An outdoor IP65 wall box needs its hinged lid, opening at least 110°; sizes are in mm from the centre of the box's front plane, X right, Y up, Z forward. The box has a sealing tongue 2.5 wide and 2.6 high round a 149×201 opening, which presses a 5 sponge cord carried by the lid with about 175 N in all; hinge pins of 3 lie on X −86.5, Z 0, in gaps 24 long at Y ±60. On the right, at Y ±59, two hand latches hang on pairs of links, 27.6 over their outer faces, from 3 mm cross pins at X 83.5, Z 8.5; each pulls 50 N and must come to rest with its eye, radius 3.2, centred at X 81.2, Z 19.5. A 4 padlock passes X 87, Y 0, gear inside sweeps to Z 19, and the yearly need is 30,000.

The cord has to stay in place with the lid open, so its groove is 4 mm wide for a 5 mm cord, and 5 deep. It runs centrally over the tongue. I mould the lid in flame-retardant ABS, 30 mm deep with a 2.5 mm skin, which leaves more than 8 mm over the moving gear.

Hinges and latches pull on the rim outside the groove and try to roll it open. Three ribs behind each knuckle carry that load past the groove to the side wall, and the latch lugs, 4 mm thick and 28 apart, are braced to the wall on their own side. The rest of the rim is cored from the front, so it doesn't become a thick lump that sinks.

Knuckles are bored 3.2 mm to turn on their pins; the latch lugs are 2.96 mm, so their pins press in. Two ribs under each latch stop it past dead centre. Slides core the knuckles and the latch lugs.

The model, in CadQuery:

```python
"""Lid."""

import math

import cadquery as cq

WALL, DRAFT, RIB_DRAFT = 2.5, 1, 0.5
OPEN_W, OPEN_H, OPEN_R = 149, 201, 3.5  # the base's opening; every rim is an offset of it
LID_DEPTH = 30
LID_RIM = 8
RIM_DEPTH = 6.5
GROOVE_W = 4
GROOVE_DEPTH = 5
GROOVE_WALL = 1.5
PIN = 3
PIN_PRESS = 0.04
PIN_PLAY = 0.2
LUG_R = 3.5
HINGE_X = -86.5
HINGE_Y = 60
HINGE_GAP = 24
BRACE_T = 1.8
BRACE_H = 14
LID_BRACES = (-10, 0, 10)
EYE_X, EYE_R, EYE_HOLE, EYE_T = 87, 6.5, 4.5, 3
LATCH_Y = 59
LATCH_GAP = 28
LATCH_LUG = 4
LATCH_W = 24.6
LINK_PIN = (83.5, 8.5)
LINK_RIVET = (81.2, 19.5)
LINK_R = 3.2


def level(z):
    return cq.Workplane("XY", origin=(0, 0, z))


def span(z, x0, x1, width, places):
    """Rectangles from x0 to x1, centred on each of the places in Y."""
    return level(z).pushPoints([((x0 + x1) / 2, y) for y in places]).rect(x1 - x0, width)


def rim(offset_by, z, amount, angle=RIB_DRAFT):
    """A drafted block with the outline of a rim: it narrows as it goes."""
    return (
        level(z)
        .sketch()
        .rect(OPEN_W + 2 * offset_by, OPEN_H + 2 * offset_by)
        .vertices()
        .fillet(OPEN_R + offset_by)
        .finalize()
        .extrude(amount, taper=angle)
    )


def ring(outer_by, inner_by, z, amount, angle=RIB_DRAFT):
    """A drafted ring between two rims: its wall narrows as it goes."""
    spread = abs(amount) * math.tan(math.radians(angle))
    core = rim(inner_by + spread, z + amount, -amount, angle)
    return rim(outer_by, z, amount, angle).cut(core)


def tub(offset_by, depth, radius):
    """A drafted block with round corners, rounded again at its floor."""
    return (
        cq.Workplane("XY")
        .rect(OPEN_W + 2 * offset_by, OPEN_H + 2 * offset_by)
        .extrude(depth, taper=DRAFT)
        .edges("not(<Z or >Z)")
        .fillet(OPEN_R + offset_by)
        .faces(">Z")
        .edges()
        .fillet(radius)
    )


def padlock_eye():
    root = OPEN_W / 2 + LID_RIM - 1
    web = (
        cq.Workplane("XY")
        .polyline([(root, -11), (EYE_X + 2, -EYE_R + 0.5), (EYE_X + 2, EYE_R - 0.5), (root, 11)])
        .close()
        .extrude(EYE_T)
    )
    hole = cq.Workplane("XY").center(EYE_X, 0).circle(EYE_HOLE / 2).extrude(EYE_T)
    return cq.Workplane("XY").center(EYE_X, 0).circle(EYE_R).extrude(EYE_T).union(web).cut(hole)


def pins(x, y, z, radius, length):
    """The upper and the lower of a pair of cylinders along Y."""
    pin = cq.Workplane("XZ", origin=(x, y, z)).circle(radius).extrude(length / 2, both=True)
    return pin.union(pin.translate((0, -2 * y, 0)))


inner, outer = WALL / 2 - GROOVE_W / 2, WALL / 2 + GROOVE_W / 2  # the groove lies over the tongue
inside, edge, root, nose = inner - GROOVE_WALL, OPEN_W / 2 + LID_RIM, OPEN_W / 2 + outer + 0.5, LINK_PIN[0] + LUG_R
braces = [y + dy for y in (HINGE_Y, -HINGE_Y) for dy in LID_BRACES]
hinges = (HINGE_Y, -HINGE_Y)
latches = (LATCH_Y, -LATCH_Y)

lid = tub(inside + WALL, LID_DEPTH, WALL + 1).union(rim(LID_RIM, 0, RIM_DEPTH))

# the rim is cored from the front
core_depth = RIM_DEPTH - WALL
brace_foot = BRACE_T + 2 * core_depth * math.tan(math.radians(DRAFT))
core = ring(LID_RIM - GROOVE_WALL, outer + GROOVE_WALL, RIM_DEPTH, -core_depth, DRAFT)
core = core.cut(span(WALL, -edge, 0, brace_foot, braces).extrude(core_depth, taper=DRAFT))
lid = lid.cut(core)

# they carry the knuckles' load past the groove
foot, back = 0.2 - edge, 1 - OPEN_W / 2
brace = (
    level(RIM_DEPTH - 0.5)
    .moveTo((foot + back) / 2, 0)
    .rect(back - foot, BRACE_T)
    .workplane(offset=BRACE_H - RIM_DEPTH + 0.5)
    .moveTo(back - 0.5, 0)
    .rect(1, BRACE_T - 0.2)
    .loft(ruled=True)
)
for y in braces:
    lid = lid.union(brace.translate((0, y, 0)))

lid = lid.cut(ring(outer, inner, 0, GROOVE_DEPTH))
lid = lid.cut(tub(inside, LID_DEPTH - WALL, 1))
lid = lid.union(padlock_eye())
lid = lid.union(pins(HINGE_X, HINGE_Y, 0, LUG_R, HINGE_GAP - 0.6))

# webs of the knuckles, pads of the latch lugs
lid = lid.union(span(0, HINGE_X, 1 - edge, HINGE_GAP - 0.6, hinges).extrude(LUG_R))
pad = (
    cq.Workplane("XY")
    .polyline([(edge - 1, -23), (nose - 0.1, -19), (nose - 0.1, 19), (edge - 1, 23)])
    .close()
    .extrude(EYE_T)
)
for y in latches:
    lid = lid.union(pad.translate((0, y, 0)))

# latch lugs, braced to the wall behind the groove
lug = (
    cq.Workplane("XZ")
    .polyline([
        (root, 0),
        (nose + 0.1, 0),
        (nose, LINK_PIN[1]),
        (LINK_PIN[0] + 1, LINK_PIN[1] + LUG_R - 0.2),
        (OPEN_W / 2 - 1, LID_DEPTH / 2 + 1),
        (OPEN_W / 2 - 1, RIM_DEPTH - 0.5),
        (root, RIM_DEPTH - 0.5),
    ])
    .close()
    .extrude(LATCH_LUG / 2, both=True)
    .union(cq.Workplane("XZ").center(*LINK_PIN).circle(LUG_R).extrude(LATCH_LUG / 2, both=True))
)
for y in latches:
    for dy in (-(LATCH_GAP + LATCH_LUG) / 2, (LATCH_GAP + LATCH_LUG) / 2):
        lid = lid.union(lug.translate((0, y + dy, 0)))

# room for the links
lid = lid.cut(
    span(2 * RIM_DEPTH, OPEN_W / 2 + outer + GROOVE_WALL - 0.1, edge + 10, LATCH_GAP + 0.2, latches)
    .extrude(-2 * RIM_DEPTH, taper=RIB_DRAFT)
)

# ribs that stop the latches past centre
ribs = [y + dy for y in latches for dy in (-LATCH_W / 4, LATCH_W / 4)]
lid = lid.union(
    span(RIM_DEPTH, OPEN_W / 2 - 1, LINK_RIVET[0] - LINK_R + 0.1, 1.8, ribs)
    .extrude(LINK_RIVET[1] + 1 - RIM_DEPTH, taper=RIB_DRAFT)
)

lid = lid.cut(pins(HINGE_X, HINGE_Y, 0, (PIN + PIN_PLAY) / 2, HINGE_GAP))
lid = lid.cut(pins(LINK_PIN[0], LATCH_Y, LINK_PIN[1], (PIN - PIN_PRESS) / 2, LATCH_GAP + 2 * LATCH_LUG))

result = lid
```
